Please design the plate that carries a robot's 1.5 kg drive motor on its steering fork. Origin at the motor shaft, x forward, y up.

- Motor: three M6 holes on a 50.8 mm circle at 33°, 153° and 273°, round a 19 mm boss.
- Wheel axle: (−119, −190). The motor must shift 5 mm each way along the line to it, to tighten the chain.
- Fork cheek: 3 mm steel against the plate's outer face, around (−65, −145). Fix the plate to it.
- Tyre: its side is 9 mm inward from the cheek.
- Fork crown: fills the space above y −109 and behind x −51.
- Three 4 mm screws from neighbouring wood pass through at (−40, −112), (−31, −79) and (−35, −57).

The chain runs 25.5 mm outside the plate's outer face and pulls up to 420 N. One piece, for dusty indoor floors.

The chain's offset sets the thickness. With a 5 mm plate, 420 N acts 28 mm from its middle and bends it with 11.8 Nm. At the narrowest place, beside a screw hole, about 27 mm of width remains. The stress there is about 105 MPa. A 3 mm plate would reach about 280 MPa, above S235's yield of 235.

The plate is laser-cut flat. A disc of 38 mm radius carries the motor, and a tail runs down ahead of the crown, then back under it with 2 mm to spare, to lie against the cheek. At the crown's front lower corner the gap is 1.2 mm, because the tail's inside corner is rounded to 4 mm radius.

Four M6 threads in the tail take bolts from outside the cheek. Nuts would not fit, because only 4 mm is left between plate and tyre.

The motor's three bolt slots and the 20 mm wide slot for its boss all run along the line to the axle, with 10 mm of travel. The wood screws get 4.5 mm holes. Paint keeps off rust, with the threads plugged.

CAD program (OpenSCAD, mm):

```openscad
// Drive motor plate. Its tail runs down inside the right cheek.

$fn = 96;

FRONT_D = 150;
FRONT_Z = FRONT_D / 2;
DRIVE_PLATE_T = 5;
DRIVE_PLATE_TAIL = [
    [33, 154], [33, 128], [42, 100], [54, 91], [68, 91], [68, 112], [100, 141],
    [100, 174], [105, 217], [131, 239], [89, 265], [70, 221], [70, 154]
];
TAIL_FILLET = 4;
MOTOR_A = 119;
MOTOR_Z = 265;
MOTOR_LEAN = 7;
MOTOR_PCD = 50.8;
MOTOR_BOLT_ANGLE = 40;
MOTOR_PLATE_R = 38;
MOTOR_SLOT = 10;
MOTOR_BOSS_D = 20;
CLEAR_4 = 4.5;
CLEAR_6 = 6.6;

DRIVE_LINE = atan2(MOTOR_Z - FRONT_Z, MOTOR_A);
POST_HOLES = [[79, 153], [88, 186], [84, 208]];
MOUNT_BOLT_D = 6;
MOUNT_BOLTS = [[43, 141], [59, 129], [49, 112], [59, 101]];

module slot(separation, d, angle) {
    rotate(angle)
        hull()
            for (side = [-1, 1])
                translate([side * separation / 2, 0])
                    circle(d = d);
}

// Rounds the outer corners, then the inner ones.
module rounded(r) {
    offset(r = -r) offset(delta = r)
        offset(r = r) offset(delta = -r)
            children();
}

module holes(places, d) {
    for (p = places)
        translate(p)
            circle(d = d);
}

// A disc at the motor's face with a tail to hold it; slots along the chain's line set the slack.
module motor_plate(tail, turn, line, thickness) {
    linear_extrude(thickness)
        difference() {
            union() {
                translate([-MOTOR_A, -MOTOR_Z])
                    rounded(TAIL_FILLET)
                        polygon(tail);
                circle(r = MOTOR_PLATE_R);
            }

            slot(MOTOR_SLOT, MOTOR_BOSS_D, line);
            for (i = [0 : 2]) {
                angle = MOTOR_BOLT_ANGLE + turn + i * 120;
                translate(MOTOR_PCD / 2 * [cos(angle), sin(angle)])
                    slot(MOTOR_SLOT, CLEAR_6, line);
            }

            translate([-MOTOR_A, -MOTOR_Z]) {
                holes(POST_HOLES, CLEAR_4);
                holes(MOUNT_BOLTS, MOUNT_BOLT_D);
            }
        }
}

motor_plate(DRIVE_PLATE_TAIL, -MOTOR_LEAN, DRIVE_LINE, DRIVE_PLATE_T);
```
